Upper skin of a bench instrument, holding a touchscreen and a cuvette chamber. x from mid-width, y from the front, z from the bench; s runs up the front slope from y 0, z 154.5.
- Lies on walls 420 wide with R30 front corners. Slope 25°, top at z 240, meeting the steel back at y 333, z 210.
- Screen 235 × 143 at x −57.5, s 105, tilted 2° more than the slope. Upright Ø8 posts at x −57.5±100, s 22.5 and 188, and at x −57.5±130, s 65.5.
- M3 screws hold the screen's frame at x −57.5±130, y 255.
- Chamber passes through at x 147, 70 wide, s 38 to 121; its latch, 15 wide, from s 17. Upright Ø6 posts at x 147±39.5, s 64, 94 and 118.
- Spring clips press up under the skin from 15 mm down-slope of the posts at s 64, 65.5 and 94.
- A 10 mm rib is cemented underneath at x 90.
- 100 N on the screen; 50 N on the open lid.
- Yearly need: 300.

Slope, top and rear round all bend about parallel lines, so one flat blank of 3 mm flame-retardant ABS makes the whole skin. It is cut first, then bent hot over a form: R12 at the ridge, R22 at the rear, which gives R15 and R25 on the outside. The front edge is trimmed to the walls' rounded corners.

The screen stands in a 238 × 146 mm opening, 1.5 mm clear at the sides and, as it is tilted, at least 1 mm at the ends. The posts pass through slots 9.5 mm wide, and those of the screen's brackets run into the opening. The chamber has a 71 mm wide opening, with wider steps only where its posts stand. Between these steps the sheet stays whole, so the clips have something to press on.

The narrowest web between the screen's side and the chamber's is 27 mm, just where both sets of posts stand. The rib has its seat there. This web is the weak place: I expect the deck to carry 50 N on the open lid with almost nothing over, and that needs a load test.

The model, in OpenSCAD:

```openscad
// Deck.

$fn = 96;

WIDTH = 420;
DEPTH = 333;
FRONT_Z = 154.5;
TOP_Z = 240;
SLOPE = 25;
CORNER_R = 30;
RIDGE_R = 15;
ROUND_R = 25;
SPLIT_Z = 210;  // the deck meets the rear wall here
ABS_T = 3;
M3_CLEAR = 3.4;
RIDGE_Y = (TOP_Z - FRONT_Z) / tan(SLOPE);
SIDES = [-1, 1];
BEZEL_X = -57.5;
SCREEN = [0, 91, 207.5];  // middle of the window, on the bezel's face
DISPLAY = [235, 143];
DISPLAY_HOLES = [200, 100];
BRACKET_BENDS = [28, 164];
BRACKET_EAR = 7;
BEZEL_BOSS_X = 130;
BEZEL_CLIP_Y = 60;
BEZEL_SCREW_Y = 255;
INSERT_BOSS = 8;
SCREW_BOSS = 6;
HINGE = [147, 110];  // on the slope of the deck
WELL_W = 64;
BOSS_X = 39.5;
CLIP_YS = [-42, -15];
BLOCK_BOSS_Y = 6.5;
LATCH_W = 15;
eps = 0.01;

// Height of the sloping deck at y.
function level(y) = FRONT_Z + y * tan(SLOPE);

function arc(centre, r, a0, a1) =
    let (n = ceil((a1 - a0) * $fn / 360))
    [for (i = [0:n]) let (a = a0 + (a1 - a0) * i / n) centre + r * [cos(a), sin(a)]];

// The deck's outer line with rounded corners, moved inwards by inset.
function deck_line(inset) = concat(
    [[DEPTH - inset, SPLIT_Z]],
    arc([DEPTH - ROUND_R, TOP_Z - ROUND_R], ROUND_R - inset, 0, 90),
    arc([RIDGE_Y + RIDGE_R * tan(SLOPE / 2), TOP_Z - RIDGE_R], RIDGE_R - inset, 90, 90 + SLOPE),
    [[-5 + inset * sin(SLOPE), level(-5) - inset * cos(SLOPE)]]
);

// A rectangle about x = 0, from y0 to y1.
module span(width, y0, y1) {
    translate([-width / 2, y0]) square([width, y1 - y0]);
}

module rounded_rectangle(width, height, r) {
    offset(r = r) square([width - 2 * r, height - 2 * r], center = true);
}

// A slot along y.
module slot(length, width) {
    hull()
        for (side = SIDES)
            translate([0, side * (length - width) / 2]) circle(d = width);
}

module deck_section() {
    inner = deck_line(ABS_T);
    polygon(concat(deck_line(0), [for (i = [len(inner) - 1:-1:0]) inner[i]]));
}

// What is cut from a sheet that slopes by angle, so that its inner edge lies on the rounded front of the shell.
module nose_waste(angle, thickness) {
    reach = CORNER_R / cos(angle);
    translate([0, -thickness * tan(angle)])
        difference() {
            span(WIDTH + 10, -10, reach);
            for (side = SIDES)
                translate([side * (WIDTH / 2 - CORNER_R), reach])
                    scale([1, 1 / cos(angle)]) circle(CORNER_R);
            span(WIDTH - 2 * CORNER_R, 0, reach + eps);
        }
}

// Openings under the bezel and the chamber.
module openings() {
    screen_y = SCREEN.y * cos(SLOPE) + (SCREEN.z - FRONT_Z) * sin(SLOPE);

    nose_waste(SLOPE, ABS_T);
    translate([BEZEL_X, screen_y])
        rounded_rectangle(DISPLAY[0] + 3, DISPLAY[1] + 3, 2);
    for (row = [
        [2 * BEZEL_BOSS_X, BEZEL_CLIP_Y, BEZEL_CLIP_Y],
        [DISPLAY_HOLES[0], BRACKET_BENDS[0] - BRACKET_EAR, BRACKET_BENDS[1] + BRACKET_EAR]
    ])
        for (side = SIDES)
            translate([BEZEL_X + side * row[0] / 2, (row[1] + row[2]) / 2 / cos(SLOPE) - 0.7])
                slot((row[2] - row[1]) / cos(SLOPE) + INSERT_BOSS + 4, INSERT_BOSS + 1.5);
    translate(HINGE) {
        span(WELL_W + 7, -73, 12);
        span(LATCH_W + 1, -94.5, -70);
        for (ys = [[CLIP_YS[0], CLIP_YS[0]], [CLIP_YS[1], BLOCK_BOSS_Y]])
            translate([0, (ys[0] + ys[1]) / 2 / cos(SLOPE) + 0.7])
                rounded_rectangle(2 * BOSS_X + SCREW_BOSS + 1,
                                  (ys[1] - ys[0]) / cos(SLOPE) + SCREW_BOSS + 3.5, 2);
    }
}

module deck() {
    difference() {
        rotate([90, 0, 90])
            linear_extrude(WIDTH, center = true) deck_section();
        translate([0, 0, FRONT_Z])
            rotate([SLOPE, 0, 0])
                translate([0, 0, -ABS_T - eps])
                    linear_extrude(ABS_T + 2 * eps) openings();
        for (side = SIDES)
            translate([BEZEL_X + side * BEZEL_BOSS_X, BEZEL_SCREW_Y, TOP_Z - ABS_T - eps])
                cylinder(h = ABS_T + 2 * eps, d = M3_CLEAR);
    }
}

deck();
```
